Inside a 400 V plug, this piece holds four pins apart and takes their push, 37.5 N each, with at least 5.5 mm between poles through air and 6.3 mm over surfaces. Back from the pins' shoulders: barrels 10.5 mm across and 16.5 long stand 90 degrees apart on a 25 mm circle, each with an outward flat 4.45 mm from its axis, M4 screws with 6 mm heads at 6 and 12.5 mm, and a core bore with a 5.2 mm mouth, 1.75 mm nearer the plug's axis. A ledge of 27.9 mm inner radius lies 2.2 mm back. Forward, a spigot of 55.6 mm bore has two opposite windows, in line with two pins, 10.4 x 1.8 mm, starting at 8.3 mm. It must pass a thread 60.3 mm across its crests and a glow wire at 850 °C; 100,000 a year.

Glass-filled, flame-retardant polyamide keeps its shape beside warm metal. It is moulded in a straight pull. Four pockets, 11 mm across at the mouth, leave 17.7 − 11 = 6.7 mm of plate between neighbours. A flat in each opening stops its barrel turning. Each pocket is open outwards, 6.8 mm wide at the plate and 8.6 mm at the rear, so the screws can be driven from the side and the tool can draw backwards.

In each 2 mm rear wall a funnel narrows from 7 to 4.6 mm. It ends inside the bore's 5.2 mm mouth, so no strand meets an edge.

The 59.6 mm plate passes the thread and overlaps the ledge by about 1.9 mm, except at the hooks. Two hooks, 8.5 mm long and 1.1 mm thick, bend by about 0.5 mm on the way in: 1.5 x 1.1 x 0.5 / 8.5² = 1.1% strain. Notches in the plate under the barbs save side slides.

CAD program (FreeCAD, mm):

```python
"""Contact carrier."""

import math

import FreeCAD as App
import Part
from FreeCAD import Vector

DRAFT = 0.5
PIN_CIRCLE_R = 12.5
POLES = (0, 90, 180, 270)  # earth first
SPIGOT_BORE_R = 27.8
BARREL_R, BARREL_L, BARREL_FLAT = 5.25, 16.5, 4.45
CORE_X = -1.75
PLATE_R, PLATE_T = 29.8, 2  # the plate passes the crests of the collar's thread
POCKET_R, POCKET_L, POCKET_WALL = BARREL_R + 0.25, BARREL_L + 0.15, 2
SCREW_WAY_W, SCREW_WAY_FLARE, BARRIER_L, BARRIER_W = 6.8, 1.8, 10, 11.8
FUNNEL_MOUTH_D, FUNNEL_D = 7, 4.6  # the funnel ends inside the countersink of the barrel's bore
HOOK_W = 10
HOOK_T = 1.1
HOOK_L = 8.5
HOOK_TIP = 2
HOOK_TAPER = 3
HOOK_BACK = SPIGOT_BORE_R - 0.7
HOOK_BARB_R = SPIGOT_BORE_R + 0.45


def section(*points):
    """The face of a closed outline."""
    return Part.Face(Part.makePolygon([Vector(*p) for p in points + points[:1]]))


def around(shape, angles):
    """Copies of a shape, turned about the upright axis."""
    return [shape.rotated(Vector(0, 0, 0), Vector(0, 0, 1), angle) for angle in angles]


def barrier_outline(z, inset):
    """The outside of a terminal's pocket with its barrier."""
    r = POCKET_R + POCKET_WALL - inset
    w = BARRIER_W / 2 - inset
    x = PIN_CIRCLE_R + math.sqrt(r**2 - w**2)
    end = PIN_CIRCLE_R + BARRIER_L - inset
    arc = Part.Arc(Vector(x, w, z), Vector(PIN_CIRCLE_R - r, 0, z), Vector(x, -w, z)).toShape()
    sides = Part.makePolygon([Vector(x, -w, z), Vector(end, -w, z), Vector(end, w, z), Vector(x, w, z)])
    return Part.Wire([arc] + sides.Edges)


def pocket_outline(z, inset):
    """The inside of a terminal's pocket, round with one flat."""
    r = POCKET_R - inset
    flat = BARREL_FLAT + 0.17 - inset
    w = math.sqrt(r**2 - flat**2)
    x = PIN_CIRCLE_R + flat
    arc = Part.Arc(Vector(x, w, z), Vector(PIN_CIRCLE_R - r, 0, z), Vector(x, -w, z)).toShape()
    return Part.Wire([arc, Part.makeLine(Vector(x, -w, z), Vector(x, w, z))])


def screw_way():
    """The open side of a terminal's pocket, where the screws stand."""
    outlines = []
    for z, start, width in (
        (-PLATE_T, BARREL_FLAT - 0.2, SCREW_WAY_W),
        (-POCKET_L - POCKET_WALL, BARREL_FLAT - 1.15, SCREW_WAY_W + SCREW_WAY_FLARE),
    ):
        x, w = PIN_CIRCLE_R + start, width / 2
        outlines.append(Part.makePolygon([
            Vector(x, -w, z), Vector(x + BARRIER_L, -w, z), Vector(x + BARRIER_L, w, z), Vector(x, w, z), Vector(x, -w, z),
        ]))
    return Part.makeLoft(outlines, True, True)


rear, top = -POCKET_L - POCKET_WALL, HOOK_L + HOOK_TIP

carrier = Part.makeCylinder(PLATE_R, PLATE_T, Vector(0, 0, -PLATE_T))
notch = Part.makeBox(5, HOOK_W + 2, 2 * PLATE_T, Vector(HOOK_BACK, -(HOOK_W + 2) / 2, -PLATE_T))
carrier = carrier.cut(around(notch, (0, 180)))

# pockets with their barriers
barrier = Part.makeLoft([
    barrier_outline(-PLATE_T, 0),
    barrier_outline(rear, (-rear - PLATE_T) * math.tan(math.radians(1))),
], True, True)
carrier = carrier.fuse(around(barrier, POLES)).removeSplitter()
pocket = Part.makeLoft([
    pocket_outline(0, 0),
    pocket_outline(-POCKET_L, POCKET_L * math.tan(math.radians(DRAFT))),
], True, True)
carrier = carrier.cut(around(pocket, POLES))
carrier = carrier.cut(around(screw_way(), POLES))

# funnels for the cores
funnel = Part.makeCone(FUNNEL_MOUTH_D / 2, FUNNEL_D / 2, POCKET_WALL, Vector(PIN_CIRCLE_R + CORE_X, 0, rear))
carrier = carrier.cut(around(funnel, POLES))

# hooks
hook = section(
    (HOOK_BACK - HOOK_T, -HOOK_W, 0), (HOOK_BACK, -HOOK_W, 0), (HOOK_BACK + 0.1, -HOOK_W, HOOK_L),
    (PLATE_R, -HOOK_W, HOOK_L), (PLATE_R, -HOOK_W, top), (HOOK_BACK - HOOK_T + 0.15, -HOOK_W, top),
).extrude(Vector(0, 2 * HOOK_W, 0))
tip_w = HOOK_W / 2 - top * math.tan(math.radians(HOOK_TAPER))
hook = hook.common(section(
    (0, -HOOK_W / 2, 0), (0, HOOK_W / 2, 0), (0, tip_w, top), (0, -tip_w, top),
).extrude(Vector(PLATE_R, 0, 0)))
hook = hook.common(section(
    (0, 0, 0), (0, HOOK_BARB_R, 0), (0, HOOK_BARB_R, HOOK_L + 0.5), (0, HOOK_BACK + 0.3, top), (0, 0, top),
).revolve(Vector(0, 0, 0), Vector(0, 0, 1), 360))  # round barbs with their ramps
carrier = carrier.fuse(around(hook, (0, 180))).removeSplitter()

result = carrier
Part.show(result)
```
